Each side frame of our loom has a crank in an oil bath that rocks the sley 771 times a minute. One design serves both sides, so we need 800 a year. The throw is 32. Measure x outward from the frame's inner face.

- Ball bearings 50 x 90 x 20 at x −3 to 17 and 120 to 140, with lip seals for 50 beyond each.
- Connecting rod: split big end 43.4 wide, bearing bore 45 x 38, centred on x 72.
- Rocker arm: 42 wide, also centred on x 72. Its end comes within 39 of the crank's axis.
- Clamp coupling, bore 50, over x −85 to −25.
- Hubs, bore 50, at x 152 to 232, 234 to 292 and 300 to 370.

Coupling and hubs take keys 14 x 9 x 40, in line with the throw. The rod pushes and pulls with an estimated 5.2 kN. The bath is free from x 24 to 120 and to 90 round the axis.

A load of 5.2 kN that reverses at every turn calls for a pin held on both sides, so two webs stand between the bearings. The rod's big end is split, which lets the crank be one piece. At 800 a year a drop forging in 42CrMo4 pays for its dies.

The webs are 44 apart. That gives the rod 0.3 on each side and lets the rocker arm dip between them. Each web is 20 thick and clears the bath's ends by 6.

The pin of 45 carries 5,200 / (45 x 38) = 3 MPa. It is induction-hardened and ground for the bearing shells, with fillets of 1.5 at the webs. Beside the webs the shaft is 60, so pin and shaft overlap by 22.5 + 30 − 32 = 20.5, which keeps the webs stiff. The same 60 gives both bearings a shoulder.

Bearing seats are ground 0.015 over 50 for a press fit. The outer hub seats are 0.02 under, so that hubs slide on. Four key seats lie in line with the throw.

The part in FreeCAD (millimetres):

```python
"""Crankshaft. x = 0 at the frame's inner face, throw upward."""

import FreeCAD as App
import Part
from FreeCAD import Vector
import math

SIDES = (-1, 1)
FRAME_T = 120
COVER_BOSS = 32
SEAT, SLIP = 0.015, 0.02  # k6 under a bearing's inner ring, g6 under a keyed hub
JOURNAL_D = 50
CRANK_PIN_D = 45
THROW = 32
CRANK_FILLET = 1.5
CRANK_PLANE, CRANK_IN, CRANK_OUT = 72, -85, 370
BRAKE_AT, TIMING_AT, TIMING_KEY, PULLEY_AT = FRAME_T + COVER_BOSS, 234, 28, 300
CRANK_KEYS = (CRANK_IN + 30, BRAKE_AT + 57, TIMING_AT + TIMING_KEY, PULLEY_AT + 35)
HOLDER_T = 14
HOLDER_SHOULDER = 17
CRANK_WEB = [(0, THROW, 32), (0, -10, 50)]
WEB_FACES = (22, 42)
KEYS = {50: (14, 9, 5.5, 40)}


def link(upper, lower, x):
    """The outline round two circles (y, z, radius), one above the other."""
    lean = math.asin((lower[2] - upper[2]) / (upper[1] - lower[1]))

    def spot(circle, angle):
        y, z, radius = circle
        return Vector(x, y + radius * math.cos(angle), z + radius * math.sin(angle))

    a, b, c = [spot(upper, angle) for angle in (lean, math.pi / 2, math.pi - lean)]
    d, e, f = [spot(lower, angle) for angle in (math.pi - lean, -math.pi / 2, lean)]
    edges = [Part.Arc(a, b, c), Part.LineSegment(c, d), Part.Arc(d, e, f), Part.LineSegment(f, a)]
    return Part.Face(Part.Wire([edge.toShape() for edge in edges]))


def turned(profile):
    """Revolves a profile of (place along the axis, radius)."""
    points = [Vector(x, radius, 0) for x, radius in profile]
    face = Part.Face(Part.makePolygon(points + points[:1]))
    return face.revolve(Vector(0, 0, 0), Vector(1, 0, 0), 360)


def shaft(start, steps, lead=1):
    """A stepped shaft of (diameter, end), chamfered at both ends."""
    profile, at = [], start
    for diameter, end in steps:
        profile, at = profile + [(at, diameter / 2), (end, diameter / 2)], end
    first, last = profile[0][1], profile[-1][1]
    return turned([(start, 0), (start, first - lead), (start + lead, first), *profile[1:-1], (at - lead, last), (at, last - lead), (at, 0)])


def key_seats(diameter, places):
    width, height, depth, length = KEYS[diameter]
    z, r, half = diameter / 2 - depth, width / 2, (length - width) / 2
    seats = []
    for x in places:
        a, b, c = Vector(x + half, -r, z), Vector(x + half + r, 0, z), Vector(x + half, r, z)
        d, e, f = Vector(x - half, r, z), Vector(x - half - r, 0, z), Vector(x - half, -r, z)
        edges = [Part.Arc(a, b, c), Part.LineSegment(c, d), Part.Arc(d, e, f), Part.LineSegment(f, a)]
        face = Part.Face(Part.Wire([edge.toShape() for edge in edges]))
        seats.append(face.extrude(Vector(0, 0, 2 * height)))
    return seats


near, far, pin = CRANK_PLANE - WEB_FACES[0], CRANK_PLANE + WEB_FACES[0], CRANK_PIN_D / 2 - 0.03
crank_pin = turned([(near - 1, 0), (near - 1, 26), (near, 26), (near, pin), (far, pin), (far, 26), (far + 1, 26), (far + 1, 0)])
corners = [e for e in crank_pin.Edges if isinstance(e.Curve, Part.Circle) and abs(e.Curve.Radius - pin) < 1e-6]
crank_pin = crank_pin.makeFillet(CRANK_FILLET, corners)
crank_pin.translate(Vector(0, 0, THROW))

part = shaft(CRANK_IN, [(JOURNAL_D, -HOLDER_T), (JOURNAL_D + SEAT, HOLDER_SHOULDER), (60, FRAME_T), (JOURNAL_D + SEAT, BRAKE_AT), (JOURNAL_D - SLIP, CRANK_OUT)])  # shaft seats 6210
part = part.cut(Part.makeBox(far - near, 80, 80, Vector(near, -40, -40)))
webs = []
for s in SIDES:
    start, end = [CRANK_PLANE + s * x for x in WEB_FACES]
    webs.append(link(*CRANK_WEB, min(start, end)).extrude(Vector(abs(end - start), 0, 0)))
part = part.multiFuse(webs + [crank_pin]).removeSplitter()
part = part.cut(key_seats(JOURNAL_D, CRANK_KEYS))

result = part
Part.show(result)
```
